Inside a robot's wrist this piece brings 16 N m at up to 3,100 rpm through a hollow reducer to a bevel gear, while another shaft of Ø17.5 turns inside it; 1,500 are needed a year. From the reducer's front face, forward counted positive, it is driven at -299 to -273 mm by an internal spline of module 1.5, 18 teeth and 25°, passes a Ø34 bore up to -16, runs in a 45x62x8 seal at -10 to -2 and in two 40x62x12 bearings at 0 to 12 and 61 to 73, and carries the gear, bore Ø40 with a 5 mm keyway, from 74 to 106. The inner shaft is held in its front end by a 15x32x9 bearing at 95 to 104 and a 20x28x6 seal at 84 to 90, which runs on a Ø20 sleeve at 83 to 95, with grease in front and the reducer behind.

The Ø34 bore outside and the Ø17.5 shaft inside leave room for a tube and little more. I make it Ø32 outside and Ø19 inside, turned from hollow bar of 42CrMo4.

The hobbed spline has a Ø23 neck before it for the hob's run-out. Its wall is only 2 mm, yet 16 N m gives about 13 MPa there.

At the front the tube grows to a Ø45 land for the seal, with a cone that leads the lip on. The end of that land is also the shoulder for the first bearing. The land is induction-hardened, and ground together with the Ø40 seat, which carries both bearings and the gear.

Inside, the front end steps up to Ø28 for the small seal and Ø32 for the small bearing, with a snap-ring groove in front of it. The key's seat is 3 mm deep, which leaves 3 mm of wall over the seal's bore.

The part in FreeCAD (millimetres):

```python
"""A5 wrist shaft. z runs forward along it from the wrist's centre; the reducer's front face is at z = -330."""

import math
import FreeCAD as App
import Part
from FreeCAD import Vector

FOREARM = 1100
LEAD_IN = 0.5
SEAL_CONE = 1.5
TURNED_CONE_ANGLE = 20
BEARING_FIT = 0.014
SEAT_PLAY = 0.012  # H7, for the small bearing's outer ring; the gear, pressed on over this seat, closes it by 0.02
BACKLASH = 0.06  # off each tooth
MODULE, COUNT, ANGLE = 1.5, 18, 25
PITCH_R = MODULE * COUNT / 2
TIP_D = MODULE * (COUNT + 2)
BEARING_WIDTH = 9
CLIP_GROOVE_D, CLIP_SLOT = 32.9, 1.3
SPLINE_LENGTH = 26
SHAFT_END = 497
KEY_AT = -246
A4_FACE = -330
MIDDLE_SEAL_D = 45
INNER_SEAL_D = 28
KEY_D, KEY_WIDTH, KEY_HEIGHT, KEY_SUNK, KEY_LENGTH = 40, 5, 5, 3, 14
WRIST_MIDDLE_START = SHAFT_END - FOREARM - SPLINE_LENGTH
NOSE_BEARING, INNER_SEAL_AT, MIDDLE_LAND = -235, -246, A4_FACE - 14
SEAL_SLEEVE_START = INNER_SEAL_AT - 1

# steps of (diameter, z where it ends)
OUTSIDE = [(30, WRIST_MIDDLE_START + 42), (32, MIDDLE_LAND), (MIDDLE_SEAL_D, A4_FACE), (40 + BEARING_FIT, -222)]
INSIDE = [(19, SEAL_SLEEVE_START - 2), (23, INNER_SEAL_AT), (INNER_SEAL_D, NOSE_BEARING), (32 + SEAT_PLAY, -222)]
# grooves (diameter, from, to)
GROOVE = (23, WRIST_MIDDLE_START + SPLINE_LENGTH, WRIST_MIDDLE_START + 41)
BORE_GROOVE = (CLIP_GROOVE_D, NOSE_BEARING + BEARING_WIDTH, NOSE_BEARING + BEARING_WIDTH + CLIP_SLOT)
# cones that lead a seal on {z of the edge: height}
CONES = {MIDDLE_LAND: SEAL_CONE}


def polar(r, angle):
    return r * math.cos(math.radians(angle)), r * math.sin(math.radians(angle))


def spin(points):
    """Revolves a section of (r, z) corners about Z."""
    corners = [Vector(r, 0, z) for r, z in points]
    face = Part.Face(Part.makePolygon(corners + corners[:1]))
    return face.revolve(Vector(0, 0, 0), Vector(0, 0, 1), 360)


def stepped(start, steps, inside=False, cones=(), angle=TURNED_CONE_ANGLE, lead=LEAD_IN):
    """The (r, z) line along steps, with a lead-in on every edge that stands out; a step too low for a shoulder is all lead-in."""
    def lead_in(rise, z):
        if z in cones:
            height = min(rise, cones[z])
            return height, height / math.tan(math.radians(angle))
        height = rise if rise < 0.7 else min(lead, rise / 2)
        return height, height

    way, line = -1 if inside else 1, []
    for k, (d, end) in enumerate(steps):
        r, begin = d / 2, steps[k - 1][1] if k else start
        rises = [way * (d - steps[n][0]) / 2 if 0 <= n < len(steps) else r for n in (k - 1, k + 1)]
        (before, run_in), (after, run_out) = map(lead_in, rises, (begin, end))
        line += [(r - way * before, begin), (r, begin + run_in)] if before > 0 else [(r, begin)]
        line += [(r, end - run_out), (r - way * after, end)] if after > 0 else [(r, end)]
    return [p for k, p in enumerate(line) if not k or math.dist(p, line[k - 1]) > 1e-6]


def turn():
    """Revolves the shaft and cuts its grooves."""
    bore = stepped(WRIST_MIDDLE_START, INSIDE, True)
    body = spin(stepped(WRIST_MIDDLE_START, OUTSIDE, False, CONES) + bore[::-1])
    d, z0, z1 = GROOVE
    body = body.cut(spin([(d / 2, z0), (d, z0), (d, z1), (d / 2, z1)]))
    d, z0, z1 = BORE_GROOVE
    return body.cut(Part.makeCylinder(d / 2, z1 - z0, Vector(0, 0, z0)))


def key_seat(z):
    """The seat of a key on the +X side of a shaft."""
    x, r = KEY_D / 2 - KEY_SUNK, KEY_WIDTH / 2
    half = KEY_LENGTH / 2
    a, b = Vector(x, -r, z - half + r), Vector(x, r, z - half + r)
    c, d = Vector(x, r, z + half - r), Vector(x, -r, z + half - r)
    wire = Part.Wire([
        Part.Arc(a, Vector(x, 0, z - half), b).toShape(),
        Part.makeLine(b, c),
        Part.Arc(c, Vector(x, 0, z + half), d).toShape(),
        Part.makeLine(d, a),
    ])
    return Part.Face(wire).extrude(Vector(KEY_HEIGHT, 0, 0))


def half_tooth(r, thinner):
    """Half the angle, in degrees, that an involute tooth spans at radius r."""
    alpha = math.radians(ANGLE)
    at_r = math.acos(min(1.0, PITCH_R * math.cos(alpha) / r))
    return math.degrees((math.pi * MODULE / 2 - thinner) / (2 * PITCH_R) + math.tan(alpha) - alpha - math.tan(at_r) + at_r)


def tooth_gaps(z0, z1):
    """Involute gaps to cut into a blank."""
    root, tip = PITCH_R - 1.25 * MODULE, TIP_D / 2 + 0.05
    foot = max(root, PITCH_R * math.cos(math.radians(ANGLE)))

    def flank(r, side):
        return Vector(*polar(r, side * (180 / COUNT - half_tooth(r, BACKLASH))), z0)

    outer = Vector(tip + 1, 0, z0)
    middle = (foot + tip) / 2
    wire = Part.Wire([
        Part.Arc(flank(foot, 1), flank(middle, 1), flank(tip, 1)).toShape(),
        Part.makeLine(flank(tip, 1), outer),
        Part.makeLine(outer, flank(tip, -1)),
        Part.Arc(flank(tip, -1), flank(middle, -1), flank(foot, -1)).toShape(),
        Part.makeLine(flank(foot, -1), flank(root, -1)),
        Part.makeLine(flank(root, -1), flank(root, 1)),
        Part.makeLine(flank(root, 1), flank(foot, 1)),
    ])
    gap = Part.Face(wire).extrude(Vector(0, 0, z1 - z0))
    return [gap.rotated(Vector(0, 0, 0), Vector(0, 0, 1), (180 + 360 * k) / COUNT) for k in range(COUNT)]


start = WRIST_MIDDLE_START

shaft = turn()
shaft = shaft.cut(key_seat(KEY_AT))
shaft = shaft.cut(tooth_gaps(start, start + SPLINE_LENGTH))

result = shaft.removeSplitter()
Part.show(result)
```
